- Closes a hand hole in the steel column of an air-powered lift arm, about 1 m above the floor.
- Column: 220 mm outside diameter, 6 mm wall.
- Hand hole: upright slot with round ends, 80 mm wide and 130 mm high. Its centre is the datum.
- Two 10 mm air hoses leave the column here, side by side at the datum's height, at least 40 mm apart between centres. Each sits in a rubber grommet made for an 18 mm hole.
- Fitters open it to reach the hoses. No load but knocks from sacks and trolleys.
- Dusty room; 300 a year.

A flat cover would stand off a round column and let dust in, so this one is rolled to the column's 110 mm radius and lies against the wall. It is 2 mm mild steel sheet, laser-cut with all its holes before rolling, then tumbled so that a fitter's hands meet no sharp edge.

It covers 66° of the column and is 160 mm high. That laps the hand hole by 15 mm above and below and by about 22 mm at each side. Four 5.5 mm holes near the corners take screws into the column's wall, clear of the slot's round ends.

The two 18 mm grommet holes sit 12° either side of the middle, which puts the hoses 46 mm apart.

The model, in CadQuery:

```python
"""Hatch cover. Rolled to the column, and built about its axis."""

import math
import cadquery as cq

COLUMN_D = 220
COLUMN_R = COLUMN_D / 2
COVER_THICK, COVER_ARC, COVER_HIGH, COVER_HOLE, HOSE_HOLE_D = 2, 66, 160, 5.5, 18  # the hand hole's cover
COVER_SCREWS, HOSE_HOLES = [(angle, z) for angle in (-26, 26) for z in (-60, 60)], (-12, 12)  # degrees from its middle, and height


def sin(degrees):
    return math.sin(math.radians(degrees))


def cos(degrees):
    return math.cos(math.radians(degrees))


def slant(start, length, angle):
    """The point that lies so far from start, at that angle from the first axis."""
    return (start[0] + length * cos(angle), start[1] + length * sin(angle))


def radial(angle, z, r=COLUMN_R):
    """A plane on the column's wall, its normal outward and its y up."""
    return cq.Plane((*slant((0, 0), r, angle), z), xDir=(-sin(angle), cos(angle), 0), normal=(cos(angle), sin(angle), 0))


cover = (
    cq.Workplane("XZ")
    .moveTo(COLUMN_R + COVER_THICK / 2, 0)
    .rect(COVER_THICK, COVER_HIGH)
    .revolve(COVER_ARC, (0, 0, 0), (0, 1, 0))
    .rotate((0, 0, 0), (0, 0, 1), -COVER_ARC / 2)
)
for angle, z in COVER_SCREWS:
    cover = cover.cut(cq.Workplane(radial(angle, z)).circle(COVER_HOLE / 2).extrude(2 * COVER_THICK, both=True))
for angle in HOSE_HOLES:
    cover = cover.cut(cq.Workplane(radial(angle, 0)).circle(HOSE_HOLE_D / 2).extrude(2 * COVER_THICK, both=True))

result = cover
```
